- Arm half of a folding joint on a spraying drone; one part for left and right, 1,200 a year.
- Datum: centre of the joint face, +X along the arm, +Y toward the hinge.
- Arm: carbon tube, 40 mm outside, 1.5 mm wall. A rotor pulls up with 150 N at x = 556.
- Hinge: 8 mm pin at (0, 36), in two bushes 10 mm outside with 1 mm flanges, between ears 32.2 mm apart.
- Lock: an M6 bolt swings in from -Y to y = -36. Its setting ring, 15.6 mm across, presses the joint shut with 3 kN and must not slip out. The pin reacts with the same force.
- The frame's face is 46 mm square.
- The arm folds 130° and must then stop on a frame face at y = 23, where a 4 mm plunger pin at (-14.3, 31.4) drops behind it.
- Three 4.5 mm leads leave the tube toward +Y through a grommet for a 14 mm hole.
- Mud, spray, rough handling.

Lift tries to open the joint with 150 × 0.556 = 83 N m. Bolt and pin press the faces together with 6 kN. A band 21 mm high across the face is cut back 0.3 mm, so contact lies only at top and bottom, about 16 mm from the middle. Both places then stay loaded up to 6,000 × 0.016 = 96 N m.

Joint face, tube bore, hinge bore and lead hole open four ways, so the part is milled from 6061-T6 bar in four set-ups, or fewer on a machine that can turn it.

The barrel takes 50 mm of tube with 0.05 mm round it for adhesive. Holes for two rivets, on flats, hold the tube's angle during curing and back up the bond.

The eye is 30 mm high, which leaves 0.2 mm of play with both flanges. A small heel on it stops the fold. The lug's 6.4 mm slot is open outward for the bolt, and a recess 1.2 mm deep traps the setting ring.

CAD program (CadQuery, mm):

```python
"""Knuckle."""

import math
import cadquery as cq

RIVET_HOLE = 4.1
CORE = 46  # side of the frame's square face
DECK_IN = CORE / 2
FOLD = 130
KNUCKLE_BORE = 28
PIN_Y = 36
LUG_R = 11
LUG_H = 30
HEEL_AT, HEEL_R = 14, 3  # the heel meets the frame when the arm is folded
BUSH_D = 10
LOCK_Y = -36
LOCK_H = 20
LOCK_SEAT, LOCK_SINK = 16, 1.2  # the lock's setting ring sits in a recess, so that the bolt can't swing out
RELIEF_H, RELIEF = 21, 0.3  # the joint face bears only at its top and bottom, where it best resists the lift
TUBE_D = 40
TUBE_IN = 6
BOND = 0.05
BARREL_D, BARREL_L, BARREL_FLATS, TUBE_RIVET_X = 45, 56, 44, 44
LEADS_X, LEADS_HOLE = 28, 14  # the leads leave the tube on the pin's side


def polar(radius, degrees):
    return radius * math.cos(math.radians(degrees)), radius * math.sin(math.radians(degrees))


HEEL = polar(HEEL_AT, 180 + math.degrees(math.asin((PIN_Y - DECK_IN - HEEL_R) / HEEL_AT)) - FOLD)


def hull(circles, points):
    """The outline of a lug: straight flanks from two points round circles (x, y, radius), anticlockwise."""
    stops = [(*points[0], 0), *circles, (*points[1], 0)]
    touches = []
    for (ax, ay, ar), (bx, by, br) in zip(stops, stops[1:]):
        normal = math.degrees(math.atan2(by - ay, bx - ax) - math.acos((ar - br) / math.hypot(bx - ax, by - ay)))
        (adx, ady), (bdx, bdy) = polar(ar, normal), polar(br, normal)
        touches.append(((ax + adx, ay + ady), (bx + bdx, by + bdy)))
    outline = cq.Workplane("XY").moveTo(*touches[0][0]).lineTo(*touches[0][1])
    for a, b in touches[1:]:
        outline = outline.tangentArcPoint(a, relative=False).lineTo(*b)
    return outline.close()


LUG_IN, LUG_CHIN, LUG_ROOT_R, BOLT_SLOT = PIN_Y - LUG_R, 5, 4.5, 6.4


def hinge_eye():
    """The knuckle's eye in plan, with the heel that stops the fold."""
    return hull(
        [
            (0, PIN_Y, LUG_R),
            (HEEL[0], PIN_Y + HEEL[1], HEEL_R),
            (0, PIN_Y, LUG_R),
            (0.5 - LUG_CHIN, LUG_IN + LUG_CHIN, LUG_CHIN),
        ],
        [(LUG_R, LUG_IN), (0, LUG_IN)],
    )


def barrel(length):
    """The barrel, with flats for the rivets."""
    return (
        cq.Workplane(cq.Plane(origin=(0, 0, 0), xDir=(0, 0, 1), normal=(1, 0, 0)))
        .circle(BARREL_D / 2)
        .extrude(length)
        .intersect(cq.Workplane("XY").box(3 * length, 2 * BARREL_D, BARREL_FLATS))
    )


def knuckle_flange():
    """The joint face: the barrel between the neck of the eye and the slotted lug of the lock."""
    neck = cq.Workplane("XY").box(LUG_R, LUG_IN + LUG_CHIN, LUG_H, centered=(False, False, True))
    lock_lug = (
        cq.Workplane("XY")
        .box(LUG_R, 2 * 9 - LOCK_Y, LOCK_H, centered=(False, True, True))
        .edges("|X")
        .fillet(3)
        .translate((0, LOCK_Y / 2, 0))
    )
    slot = cq.Workplane("YZ").center(LOCK_Y - 10, 0).slot2D(20 + BOLT_SLOT, BOLT_SLOT).extrude(LUG_R)
    # the roots of both lugs, where they leave the barrel
    roots = cq.selectors.BoxSelector(
        (0, -BARREL_D / 2, -LUG_H / 2 - 1), (LUG_R, BARREL_D / 2, LUG_H / 2 + 1)
    )
    return (
        barrel(LUG_R)
        .union(neck)
        .union(lock_lug)
        .edges("|X")
        .edges(roots)
        .fillet(LUG_ROOT_R)
        .cut(slot)
    )


def joint_relief():
    """The shallow band across the middle of the joint face."""
    return (
        cq.Workplane("XY")
        .box(RELIEF, LUG_IN - 2 * LOCK_Y, RELIEF_H, centered=(False, False, True))
        .edges("|X")
        .fillet(LUG_ROOT_R)
        .translate((0, 2 * LOCK_Y - 0.5, 0))
    )


knuckle = (
    barrel(BARREL_L)
    .union(knuckle_flange())
    .union(hinge_eye().extrude(LUG_H / 2, both=True))
    .cut(cq.Workplane("YZ", origin=(TUBE_IN, 0, 0)).circle(TUBE_D / 2 + BOND).extrude(BARREL_L))
    .cut(cq.Workplane("YZ").circle(KNUCKLE_BORE / 2).extrude(2 * TUBE_IN))
)
knuckle = (
    knuckle.faces(">X")
    .edges("%CIRCLE")
    .edges(cq.selectors.RadiusNthSelector(0))
    .chamfer(0.5)
)
knuckle = knuckle.cut(joint_relief()).cut(
    cq.Workplane("YZ", origin=(LUG_R, LOCK_Y, 0)).circle(LOCK_SEAT / 2).extrude(-LOCK_SINK)
)

top = cq.Workplane("XY", origin=(0, 0, BARREL_D / 2))
knuckle = knuckle.copyWorkplane(top).pushPoints([(0, PIN_Y)]).hole(BUSH_D)  # H7
# they clock the tube while its bond cures, and back the bond up
knuckle = knuckle.copyWorkplane(top).pushPoints([(TUBE_RIVET_X, 0)]).hole(RIVET_HOLE)
knuckle = knuckle.cut(
    cq.Workplane("XZ", origin=(LEADS_X, 0, 0)).circle(LEADS_HOLE / 2).extrude(-BARREL_D)
)

result = knuckle
```
